- What it is for: covering the two open ends of a honey press's handle, where the palms push with about 100 N each.
- Fits on: stainless tube, 25 mm outside with a 2 mm wall and a 0.5 mm chamfer. A groove, 3 mm wide and 24 mm in diameter, is centred 19 mm from the tube's end.
- It is pushed on by hand after all welding and polishing, without glue, and must stay on when twisted by sticky hands.
- Honey and water should be kept out of the tube.
- Surroundings: honey, beeswax, food-grade oil, warm washing water.
- Quantity: 6,000 a year.

A soft part that grips by stretching needs no glue, so I mould it in TPE. The bore is 24.6 mm, 0.4 under the tube, which holds it tight and closes the end against honey. Stretch alone could creep off under a twisting palm, so a round bead inside, 24 mm across, drops into the tube's groove. It stands only 0.3 mm proud of the bore, and the soft material strips off a plain core without a collapsing one.

Outside it is 28 mm across and 27 long, with 24 mm of tube inside. The wall is 1.7 mm at the mouth and about 1.5 near the end, which is itself thicker, since it takes the palm and the tube's edge: 3 mm in the middle and, under the dome and the rounding, 2.1 to 2.4 where the tube's edge bears. The rim of the end is rounded by 3 mm.

The outside tapers by half a degree to leave the cavity. The mould parts at the mouth, and the gate leaves a small pip in the middle of the slightly domed end.

The model, in FreeCAD:

```python
"""Cap, with its mouth down at Z = 0. The tube's end, from which the groove is measured, sits at Z = 24."""

from math import asin, cos, radians, sin, tan

import FreeCAD as App
import Part
from FreeCAD import Vector

CAP_D, CAP_L, CAP_ROUND, CAP_DRAFT = 28, 27, 3, 0.5
CAP_CROWN, PIP_D, PIP_H = 1, 2, 0.3  # the end is slightly domed, with the gate's pip in its middle
CAP_BORE, CAP_END = 24.6, 3  # stretched over the tube
GROOVE_D = 24
GROOVE_AT = 19
BEAD_R = 1.2

side = CAP_L - CAP_CROWN
top_r = CAP_D / 2 - side * tan(radians(CAP_DRAFT))
dome_r = (top_r**2 + CAP_CROWN**2) / (2 * CAP_CROWN)
half = asin(top_r / dome_r) / 2  # angle from the axis to the middle of the dome's arc

outline = Part.makePolygon(
    [Vector(0, 0, CAP_L), Vector(0, 0, 0), Vector(CAP_D / 2, 0, 0), Vector(top_r, 0, side)]
)
dome = Part.Arc(
    Vector(top_r, 0, side),
    Vector(dome_r * sin(half), 0, CAP_L - dome_r * (1 - cos(half))),
    Vector(0, 0, CAP_L),
)
profile = Part.Face(Part.Wire(outline.Edges + [dome.toShape()]))
cap = profile.revolve(Vector(0, 0, 0), Vector(0, 0, 1), 360)
rim = [e for e in cap.Edges if e.Vertexes and all(abs(v.Z - side) < 1e-4 for v in e.Vertexes)]
cap = cap.makeFillet(CAP_ROUND, rim)

pip = Part.makeCylinder(PIP_D / 2, CAP_L + PIP_H)
bore = Part.makeCylinder(CAP_BORE / 2, CAP_L - CAP_END)

bead_x = GROOVE_D / 2 + BEAD_R
bead_z = CAP_L - CAP_END - GROOVE_AT
bead_bottom = Vector(bead_x, 0, bead_z - BEAD_R)
bead_top = Vector(bead_x, 0, bead_z + BEAD_R)
bead_arc = Part.Arc(bead_bottom, Vector(bead_x - BEAD_R, 0, bead_z), bead_top)
bead_back = Part.LineSegment(bead_top, bead_bottom)
bead = Part.Face(Part.Wire([bead_arc.toShape(), bead_back.toShape()])).revolve(
    Vector(0, 0, 0), Vector(0, 0, 1), 360
)

result = cap.fuse(pip).cut(bore).fuse(bead).removeSplitter()
Part.show(result)
```
